A heavy transporter rests on two hollow steel beams, and this part stands across the inside of a beam to keep it square where cross members bring in the wheel loads. The hollow is 120.6 mm wide between two upright plates and 516 mm high between two flanges, with weld seams of up to 8 mm leg along its corners; the part is fixed to one upright plate and the bottom flange before the other two plates close the beam for good. It carries up to 30 kN upright in its own plane, the welded frame is later heated to relieve stress, so no cell may be airtight, and 240 are needed a year.

The hollow fixes the outline at 120.6 x 516 mm, which leaves the thickness and the corners to choose.

S355 plate of 12.7 mm is used. On the 486 mm that remains at the side edges, 30 kN gives 30,000 / (486 x 12.7) = about 5 MPa, so strength doesn't decide. The thickness gives a stiff, square edge that holds the upright plates apart while they are welded.

All four corners are cut off by 15 mm. The cut lies 10.6 mm from the beam's inside corner, measured on the diagonal, and an 8 mm seam reaches only 5.7 mm, so the plate seats without grinding. The same openings let air pass from cell to cell when the frame is heated.

It is a flat laser-cut blank with no holes or bends.

The model, in CadQuery:

```python
"""Diaphragm."""

import cadquery as cq

height = 750
belly = 180  # underside above the floor
web_t = 12.7
deck_t = 15.88
flange_t = 19.05
soffit = height - deck_t
web_x = (92, 238)
web_z = (belly + flange_t, soffit - flange_t)

result = (
    cq.Workplane("XY")
    .center(sum(web_x) / 2, sum(web_z) / 2)
    .rect(web_x[1] - web_x[0] - 2 * web_t, web_z[1] - web_z[0])
    .extrude(web_t)
    .edges("|Z")
    .chamfer(15)  # clears the beam's seams and vents its cells
)
```
